- Carries the front bearing of a roll joint in a robot's hip or ankle. The driven end of the joint is at the back.
- Datum: the roll axis where it meets the front face of a motor case; x sideways, z up at the hip. At the ankle, case and plate are upside down.
- Case: M2 threads, 5.5 mm deep, at x = ±7, z = −14 and −33.5.
- Between them is a connector socket at z = −24, in a groove 12 mm high and 5 mm deep, which runs across the whole front face. A plug must go in by hand, and leads running down beside it need something to be tied to.
- Bearing stub: spigot 6.03 mm across, 2.8 mm long, on the axis.
- A 22 mm wheel turns in front, 5 mm from the case, and comes to 4.3 mm during fitting. Its bearing's flange, 13.6 mm across, stands 0.8 mm nearer to the case.
- Load: 35 N across the stub with the robot on its toes; more in a fall.
- Need: 80 a year.

The stub needs a firm hole, square to the case. A 3 mm plate gives its 2.8 mm spigot full length and still leaves 1.3 mm to the wheel and 0.5 mm to the bearing's flange during fitting. I cut it from 5052 sheet and ream the hole to 6 mm, so the spigot presses in with 0.03 mm.

Four M2 × 8 screws hold the plate and reach 5 mm into the 5.5 mm threads. They share the 35 N, under 9 N each before the small tilting moment.

The plate is 24 mm wide. An 18 × 12 mm window over the socket lets the plug in and leaves a 3 mm rail on each side. A cable tie goes round that rail, so no separate clip is needed. The top corners are rounded at 8 mm round the stub.

The part in CadQuery (millimetres):

```python
"""Idler plate. The origin lies on the roll axis, 16 mm behind the case's front face, so the plate's back is at y = -16."""

import cadquery as cq

THICK = 3
M2_CLEAR = 2.2
SIDE_HOLE_Z = 7
MID_ROW = 14
LEG = dict(half=16, tail_row=33.5, socket=24)
ROLL_SEAT = 6
IDLER_PLATE = [(-12, 9, 8), (-12, -37, 3), (12, -37, 3), (12, 9, 8)]
IDLER_PLATE_HOLES = [(x, -z) for x in (-SIDE_HOLE_Z, SIDE_HOLE_Z) for z in (MID_ROW, LEG["tail_row"])]
FINGER_WINDOW = (18, 12)


def front(y=0):
    """Workplane with (x, z) coordinates; it extrudes toward -y."""
    return cq.Workplane("XZ", origin=(0, y, 0))


seat = -LEG["half"]

plate = front(seat).polyline([c[:2] for c in IDLER_PLATE]).close().extrude(THICK)
for x, z, radius in IDLER_PLATE:
    corner = cq.selectors.NearestToPointSelector((x, seat - THICK / 2, z))
    plate = plate.edges("|Y").edges(corner).fillet(radius)

window = (
    front(seat)
    .center(0, -LEG["socket"])
    .rect(*FINGER_WINDOW)
    .extrude(THICK)
    .edges("|Y")
    .fillet(2)
)
holes = front(seat).pushPoints(IDLER_PLATE_HOLES).circle(M2_CLEAR / 2).extrude(THICK)
roll_seat = front(seat).circle(ROLL_SEAT / 2).extrude(THICK)

result = plate.cut(window).cut(holes).cut(roll_seat)
```
